- Keeps a gas spring's eye in the middle of a tiller arm; one sits on each side of the eye.
- Datum: the middle plane of the arm, across the pin.
- Pin: 8 in diameter.
- Eye: 10 wide, 16 outside.
- Arm's side plates: inner faces at 26.96 either side of the middle.
- The pin carries the spring's 550 N; this piece only takes light side contact while the eye rocks.
- Indoors, never greased, and it should not rattle.
- 600 a year.

Since the pin takes the force, this can be plastic. Acetal slides dry against a painted plate and a steel eye, and it does not ring when the arm is knocked.

Each side has 26.96 − 5 = 21.96 mm to fill. I cut the spacer to 21.6, so it cannot be pinched as the eye rocks and the eye wanders by about a third of a millimetre at most. The bore is 8.3, loose on the pin for easy threading during assembly.

The outside is 12.7, which gives a 2.2 mm wall and stays within the eye's 16 mm face. It is turned and parted off from bar. A mould would make no sense for a plain ring in these numbers.

The part in FreeCAD (millimetres):

```python
"""Upper strut spacer. z runs along the pin; z = 0 is the end at the eye, about 5 from the arm's middle plane."""

import FreeCAD as App
import Part
from FreeCAD import Vector

STRUT_SPACER = (8.3, 12.7)
STRUT_SPACER_L = (16.4, 21.6)


def make_ring(bore, outside, length):
    return Part.makeCylinder(outside / 2, length).cut(Part.makeCylinder(bore / 2, length))


result = make_ring(*STRUT_SPACER, STRUT_SPACER_L[1])
Part.show(result)
```
